The barrel of a boom-lifting cylinder has a bore of 110 mm and works at 25 MPa, relieved at 30. Measured from its base end, a welded cap, bevelled at 45° for its weld, reaches 30 mm in and stops the piston; beyond its first 9 mm it is necked to 80 mm diameter, so that oil can pass. The piston is 55 mm long with its seal from 12 to 43 mm. The stroke is 531 mm. A gland then fills the last 70 mm, its inner 18.5 mm necked to 98 mm diameter for the oil: it screws in with M116 × 2 over 28 mm, and its O-ring groove lies 41.8 to 48 mm inside the open end. Oil enters near each end through bosses with a 23.6 mm spigot, both on one side, and neither hole may meet a seal. The folded cylinder leaves 702 mm for the tube. Rock may strike it. We build 40 a year.

Adding up cap, piston, stroke and gland gives 30 + 55 + 531 + 70 = 686 mm. I use honed S355 tube, which welds well and needs no boring over its working length. With a 10 mm wall, 30 MPa puts about 180 MPa of hoop stress at the bore, half of yield, and leaves something for dents.

The lathe does both ends. At the gland end the wall is bored for the thread, with a relief behind it and a taper down to the bore, so the O-ring isn't cut as it goes in. Under the relief 6.5 mm of wall remains. The base end is bevelled to a 1.5 mm root face, so the cap is welded through the whole wall.

The port holes are 24 mm, centred at 27 and 621 mm. With the piston on its stops they miss its seal by 3 and 5 mm, and the second misses the gland's O-ring groove by 5. But the piston's seal must cross the second hole as it goes in, and a sharp edge in the bore can cut it. So I round that hole's edge to 1 mm, which still leaves 4 mm to either seal.

The model, in build123d:

```python
"""Lift barrel."""

import math
from collections import namedtuple
from build123d import *

HOSE = {12: 21, 16: 24, 19: 28}  # outside diameter by bore: ISO 18752 compact spiral hose for 35 MPa, which bends to radii of 90, 100 and 120
Ram = namedtuple("Ram", "name bore rod pin closed stroke speed sense hose")  # a double-acting cylinder, the way that it turns its link as it runs out, and its hoses
LIFT = Ram("Lift", 110, 65, 60, 914, 531, 110, 1, HOSE[16])
RAM_WALL = 10
RAM_STOP = 30
RAM_PISTON = 55
RAM_GLAND = 70
RAM_PORT = 27
ROD_PORT = 5
PORT_HOLE = 24
PORT_EDGE = 1  # radius of the second port hole's edge in the bore
ROOT_FACE = 1.5


def polar(r, angle, about=(0, 0)):
    return about[0] + r * math.cos(math.radians(angle)), about[1] + r * math.sin(math.radians(angle))


def heading(a, b):
    return math.degrees(math.atan2(b[1] - a[1], b[0] - a[0]))


def half(*points):
    """Half the section of a turned piece, from (radius, z); a third number chamfers that corner, a negative one rounds it."""
    corners = []
    for before, point, after in zip(points[-1:] + points, points, points[1:] + points[:1]):
        corners += [polar(point[2], heading(point, other), point) for other in (before, after)] if point[2:] > (0,) else [point[:2]]
    with BuildSketch(Plane.XZ) as sketch:
        Polygon(*corners, align=None)
        for r, z, size in (p for p in points if () < p[2:] < (0,)):
            fillet(sketch.vertices().sort_by_distance((r, z))[0], -size)
    return sketch.sketch


def on(origin, z=(0, 0, 1), x=None):
    """A place whose z, and x, point those ways."""
    return Plane(origin, x_dir=x or ((1, 0, 0) if abs(z[0]) < 1e-9 else (0, 1, 0) if abs(z[1]) < 1e-9 else (0, 0, 1)), z_dir=z).location


DOWN = (Align.CENTER, Align.CENTER, Align.MAX)
CUT = Mode.SUBTRACT


def barrel_length(ram):
    return RAM_STOP + RAM_PISTON + ram.stroke + RAM_GLAND


def ram_ports(ram):
    return RAM_PORT, barrel_length(ram) - RAM_GLAND + ROD_PORT


ram = LIFT

b, r, end = ram.bore / 2, ram.bore / 2 + RAM_WALL, barrel_length(ram)
with BuildPart() as part:
    # Turned half round, so that the seam of the bore lies away from the ports
    revolve(Rot(0, 0, 180) * half((b, 0, 0.5), (b + ROOT_FACE, 0), (r, 3), (r, end, 1), (b + 3, end, 1), (b + 3, end - 28), (b + 3.5, end - 28), (b + 3.5, end - 34), (b + 1.5, end - 34), (b, end - 39)), Axis.Z)
    with Locations(*(on((r, 0, z), (1, 0, 0)) for z in ram_ports(ram))):
        Cylinder(PORT_HOLE / 2, RAM_WALL + 3, align=DOWN, mode=CUT)
    # The piston's seal crosses the second hole as it goes in
    fillet(part.edges().sort_by_distance((b, 0, ram_ports(ram)[1] - PORT_HOLE / 2))[0], PORT_EDGE)

result = part.part
```
